In a small servo this intermediate gear passes on 0.085 N m at stall and turns freely on a fixed 2 mm steel pin, 30,000 a year. With the underside of its larger wheel as datum, a 12-tooth pinion (module 0.35, 25°, shift +0.2) drives it 3.58:1 at 9.6 mm centres from 0 to 2 mm up, and it drives a 28-tooth wheel (module 0.5, 25°) at the same distance, 7.7 to 10.7 mm up. Fixed parts stand inside its path on its own axis: a hood of 3.7 mm radius up to 1.3 mm, and the pin's boss of 2.3 mm radius up to 4.9 mm, on which it rests. Between the two meshes a pinion 7.4 mm across turns on the neighbouring axis, and a fixed boss closes the room at 10.95 mm.

The two meshes lie far apart in height, with fixed parts between them on the gear's own axis, so the gear becomes a hollow drum. It carries a 43-tooth wheel at its foot and a 10-tooth pinion on its roof.

The drum's inside radius is 4.0 mm at the mouth, 0.3 mm clear of the hood. Its wall is about 1.1 mm, and its outside radius of 5.1 mm passes the neighbouring pinion with 0.8 mm. A 1.3 mm roof and filleted corners carry the torque to the small pinion.

PA6-GF30 is moulded with both sets of teeth in the same half of the mould, so they stay concentric. The pinion's load is 0.085 N m / 2.53 mm = 34 N on a 3 mm face. About 1.0 mm of material remains between its roots and the bore.

The bore is reamed to 2.02 mm and is 5.8 mm long, which keeps the gear upright. Under the upper boss 0.25 mm of end play remains.

The part in CadQuery (millimetres):

```python
"""Second gear. Its hollow drum stands over the hood of the motor pinion. Drawn at its height in the servo: the underside of its larger wheel lies at z = 26.1"""

import math
import cadquery as cq


class Stage:
    def __init__(self, module, pressure_angle, pinion, wheel, centres, shift, backlash):
        self.module, self.pressure_angle = module, pressure_angle
        self.pinion, self.wheel, self.centres = pinion, wheel, centres
        self.shift, self.backlash = shift, backlash


PIN_CENTRES, OUTPUT_CENTRES = 9.6, 11
STAGES = [Stage(0.3, 20, 14, 50, PIN_CENTRES, 0.3, 0.045), Stage(0.35, 25, 12, 43, PIN_CENTRES, 0.2, 0.035),
          Stage(0.5, 25, 10, 28, PIN_CENTRES, 0.2, 0.045), Stage(0.6, 25, 10, 26, OUTPUT_CENTRES, 0.2, 0.04)]
PINION_TOPPING, FLANK_DEPTH = 0.05, 1.95  # in modules: taken off the pinions' tips for a broad land, and from the full tip to the round root
WHEEL_Z = [(24.3, 25.8), (26.1, 28.1), (33.8, 36.8), (28.5, 33.5)]  # faces of each stage's wheel
PIN_D = 2
PIN_BORE = PIN_D + 0.02
PIN_BOSS_R, LEAD_IN = 2.2, 0.3
HOOD_R = 3.7
HOOD_BOSS_TOP = 31


def polar(r, degrees):
    return r * math.cos(math.radians(degrees)), r * math.sin(math.radians(degrees))


def cone(bottom_r, top_r, height, z=0):
    return cq.Workplane(obj=cq.Solid.makeCone(bottom_r, top_r, height, pnt=cq.Vector(0, 0, z)))


def rings(body, *heights):
    """The whole circles among a piece's edges at the given heights."""
    return body.edges("%CIRCLE").filter(
        lambda edge: edge.IsClosed() and any(abs(edge.Center().z - z) < 0.01 for z in heights))


def involute(angle):
    return math.tan(angle) - angle


def wheel_shift(stage):
    """The profile shift at which a stage's wheel meshes at its centres."""
    pressure, teeth = math.radians(stage.pressure_angle), stage.pinion + stage.wheel
    working = math.acos(stage.module * teeth / 2 * math.cos(pressure) / stage.centres)
    return (involute(working) - involute(pressure)) * teeth / 2 / math.tan(pressure) - stage.shift


def tip_radius(stage, teeth, shift):
    return stage.module * (teeth / 2 + 1 + shift)


def spur_gear(stage, teeth, shift, height, topping=0.0):
    """Involute spur teeth with fully rounded roots; one tooth points along +x."""
    module, pressure, full = stage.module, math.radians(stage.pressure_angle), tip_radius(stage, teeth, shift)
    base, tip = module * teeth / 2 * math.cos(pressure), full - topping * module
    start = max(base, full - FLANK_DEPTH * module)
    thickness = math.pi / 2 + 2 * shift * math.tan(pressure) - stage.backlash / module / 2
    slope = lambda r: math.acos(min(base / r, 1))
    half = lambda r: math.degrees(thickness / teeth + involute(pressure) - involute(slope(r)))
    flank = [polar(r, half(r) - 180 / teeth) for r in (start + (tip + 0.02 - start) * part for part in (0, 0.15, 0.4, 0.7, 1))]
    other = [(x, -y) for x, y in flank]
    # the root arc leaves the flank along its tangent
    direction = math.radians(half(start) - 180 / teeth) - slope(start)
    root = flank[0][0] + flank[0][1] * math.tan((math.pi / 2 + direction) / 2)
    gap = (
        cq.Workplane("XY")
        .moveTo(*flank[0])
        .threePointArc(flank[1], flank[2])
        .threePointArc(flank[3], flank[4])
        .lineTo(tip + module, 0)
        .lineTo(*other[4])
        .threePointArc(other[3], other[2])
        .threePointArc(other[1], other[0])
        .threePointArc((root, 0), flank[0])
        .close()
        .extrude(height)
        .val()
    )
    gaps = [gap.rotate(cq.Vector(0, 0, 0), cq.Vector(0, 0, 1), (i + 0.5) * 360 / teeth) for i in range(teeth)]
    blank = cq.Workplane("XY").circle(tip).extrude(height).val()
    return cq.Workplane(obj=blank.cut(*gaps))


def pinion(number, height):
    stage = STAGES[number]
    return spur_gear(stage, stage.pinion, stage.shift, height, PINION_TOPPING)


def wheel(number, height):
    stage = STAGES[number]
    return spur_gear(stage, stage.wheel, wheel_shift(stage), height)


def pin_hole(d, depth):
    """A seat or bore for a gear pin, with its lead-in; it rises from z = 0."""
    return cq.Workplane("XY").circle(d / 2).extrude(depth).union(cone(d / 2 + LEAD_IN, d / 2, LEAD_IN))


(low, high), drum_top, top = WHEEL_Z[1], WHEEL_Z[2][0] - 0.5, WHEEL_Z[2][1]
room_r = HOOD_R + 0.3
gear = (
    wheel(1, high - low).translate((0, 0, low))
    .union(cone(room_r + 1.1, room_r + 1, drum_top - high, high))
    .union(pinion(2, top - drum_top).translate((0, 0, drum_top)))
    .cut(cone(room_r, room_r - 0.12, drum_top - 1.3 - low, low))
    .union(cone(PIN_BOSS_R - 0.2, PIN_BOSS_R - 0.1, drum_top - HOOD_BOSS_TOP, HOOD_BOSS_TOP))
)
gear = rings(gear, high, drum_top - 1.3).fillet(0.4)
gear = gear.cut(pin_hole(PIN_BORE, top - HOOD_BOSS_TOP).translate((0, 0, HOOD_BOSS_TOP)))

result = gear
```
